A breaker's chisel leaves the front head through this bush, which guides it at the nose.

- Datum: the head's nose face.
- Head: 64 mm bore, 52 mm deep, ending at a step down to 62 mm.
- Chisel: 39.8 mm shank, slides up to 25 mm and is hammered up to 900 times a minute.
- Securing pin: 10 mm, crosses the head 27 mm behind the datum, its centre 33 mm off the axis.
- Grease nipple: feeds the head's bore 13 mm behind the datum, from one side.
- Concrete dust and water come in at the open end.
- It wears and will be replaced. New breakers need 1,000 a year.

Grit at the open end makes this a wear part, so it is hard and plain. It is turned from 42CrMo4, hardened to 54 HRC, ground, and pressed in with 0.07 mm of interference. The 40 mm bore gives the chisel 0.2 mm of play, and the 12 mm wall leaves metal for the grooves.

The securing pin sits in a round groove turned right round the outside, 10.4 mm wide. The bush can therefore be pressed in at any angle, and the groove needs no milling.

A second outside groove, 13 mm from the nose, carries grease round from the nipple. Two 3 mm holes pass it inward. Three grooves in the bore, 14 mm apart, hold it along the chisel. The middle one lies under the pin's groove, where 6.2 mm of wall remains. Both ends of the bore are chamfered to lead the chisel in.

CAD program (OpenSCAD, mm):

```openscad
/*
Lower bush.

x runs from its inner end, at the head's step, to the head's nose face at x = 52.
NOSE_X, PIN_X and GREASE_X are places along the whole breaker; the second of each pair belongs to this bush.
*/

$fn = 96;

NOSE_X = 840;
CHISEL_D = 40;
LOWER_D = 64;
LOWER_L = 52;
PRESS = 0.07;
PIN_D = 10;
PIN_Y = -33;
PIN_X = [761, 813];
GREASE_X = [737, 827];
GREASE_W = 4.15;
GREASE_DEPTH = 1.5;
GREASE_PITCH = 14;
GREASE_HOLE_D = 3;

LOWER_OUTSIDE = [
    [0, LOWER_D - 0.5],
    [1, LOWER_D + PRESS],
    [LOWER_L - 0.5, LOWER_D + PRESS],
    [LOWER_L, LOWER_D - 1]
];
LOWER_BORE = [
    [0, CHISEL_D + 2],
    [1, CHISEL_D],
    [LOWER_L - 1, CHISEL_D],
    [LOWER_L, CHISEL_D + 2]
];
LOWER_GREASE = [for (i = [0:2]) GREASE_X[1] - NOSE_X + LOWER_L - i * GREASE_PITCH];
LOWER_NOTCH = [PIN_X[1] - NOSE_X + LOWER_L, -PIN_Y, PIN_D + 0.6];  // x, radius, d

// Sections are drawn as [radius, x].

// Revolves a section about the x axis.
module turn() {
    rotate([0, 90, 0])
        rotate_extrude()
            children();
}

// The wall between two profiles of [x, diameter].
module wall(outside, bore) {
    polygon(concat(
        [for (p = outside) [p[1] / 2, p[0]]],
        [for (i = [len(bore) - 1:-1:0]) [bore[i][1] / 2, bore[i][0]]]
    ));
}

module round_groove(x, radius, d) {
    translate([radius, x])
        circle(d = d);
}

// A square groove to cut into a diameter, outside or in a bore.
module groove(d, x, width, depth) {
    translate([d / 2, x])
        square([2 * depth, width], center = true);
}

module grease_holes(d, grooves) {
    translate([grooves[0], 0, 0])
        rotate([90, 0, 0])
            cylinder(d = GREASE_HOLE_D, h = d, center = true);
}

// A ring outside the bush takes the nipple's grease, and two holes pass it to the bore.
module grease_ways(d, grooves) {
    groove(d, grooves[0], GREASE_W, GREASE_DEPTH);
    for (x = grooves)
        groove(CHISEL_D, x, GREASE_W, GREASE_DEPTH);
}

difference() {
    turn()
        difference() {
            wall(LOWER_OUTSIDE, LOWER_BORE);
            round_groove(LOWER_NOTCH[0], LOWER_NOTCH[1], LOWER_NOTCH[2]);
            grease_ways(LOWER_D, LOWER_GREASE);
        }
    grease_holes(LOWER_D, LOWER_GREASE);
}
```
